Small cover for the end of a gripper jaw that slides on loose balls; it keeps them from rolling out. Four go into each gripper, 12,000 a year.

Measured in mm from the middle of the jaw's bottom edge:

- Jaw end face: 12 wide, 18.5 high.
- Ball rows: 3 mm balls centred 6.3 to each side and 2.5 up, half in the jaw and half in the guide's track, which reaches out to 7.8.
- The guide's channel is 13.2 wide, its floor 0.5 below the jaw.
- Screws: two M2.5 countersunk, heads 4.7 across and 1.5 high, 2.85 to each side and 3.5 up. The jaw's threads have 3.6 countersinks.
- A facing plate leaves less than 1.25 for this one.
- Load: only the push of a creeping row.

With so little load and so little room, 1 mm of 304 strip is enough, and 12,000 a year justifies a blanking tool.

The plate is 12 × 7 mm, as wide as the jaw. A plain rectangle would stop short of the balls' centres, so a lobe of 1.2 mm radius on each side reaches out to 7.2 mm. It blocks the row and still clears the guide's track by about 0.4 mm at the closest point.

The screw heads are taller than the plate is thick. The holes are therefore 3.8 mm with a 5.4 mm countersink: the head bears on the cone, and its lower end passes through into the jaw's own countersink. The screws end up 0.05 mm proud. Holes and countersinks are finished in a jig after blanking.

The part in CadQuery (millimetres):

```python
"""End plate. The origin is the middle of the face that lies on the jaw, 3.5 mm above the jaw's bottom edge; Y points up and Z away from the jaw."""

import cadquery as cq

BODY_H = 77
GUIDE_H = 10.5
TRACK_DEPTH = 6
RACE_Z = 7.5
JAW_W = 12
JAW_FLOAT = 0.5
JAW_Z = BODY_H + GUIDE_H - TRACK_DEPTH + JAW_FLOAT
JAW_RACE_Z = BODY_H + RACE_Z - JAW_Z
PLATE_T, PLATE_H, PLATE_R, LOBE_R = 1, 7, 0.5, 1.2
PLATE_HOLE_PITCH, PLATE_HOLE_D, PLATE_SINK_D = 5.7, 3.8, 5.4
SIDES = (1, -1)


def plate_outline():
    x, y = JAW_W / 2, PLATE_H / 2
    lobe_y = JAW_RACE_Z - PLATE_H / 2
    return (
        cq.Workplane("XY")
        .moveTo(-x, -y)
        .lineTo(x, -y)
        .lineTo(x, lobe_y - LOBE_R)
        .threePointArc((x + LOBE_R, lobe_y), (x, lobe_y + LOBE_R))  # the lobes reach into the raceways and keep the rows in
        .lineTo(x, y)
        .lineTo(-x, y)
        .lineTo(-x, lobe_y + LOBE_R)
        .threePointArc((-x - LOBE_R, lobe_y), (-x, lobe_y - LOBE_R))
        .close()
    )


plate = (
    plate_outline()
    .extrude(PLATE_T)
    .edges("|Z")
    .fillet(PLATE_R)
    .faces(">Z")
    .workplane(origin=(0, 0, PLATE_T))
    .pushPoints([(side * PLATE_HOLE_PITCH / 2, 0) for side in SIDES])
    .cskHole(PLATE_HOLE_D, PLATE_SINK_D, 90)
)

result = plate
```
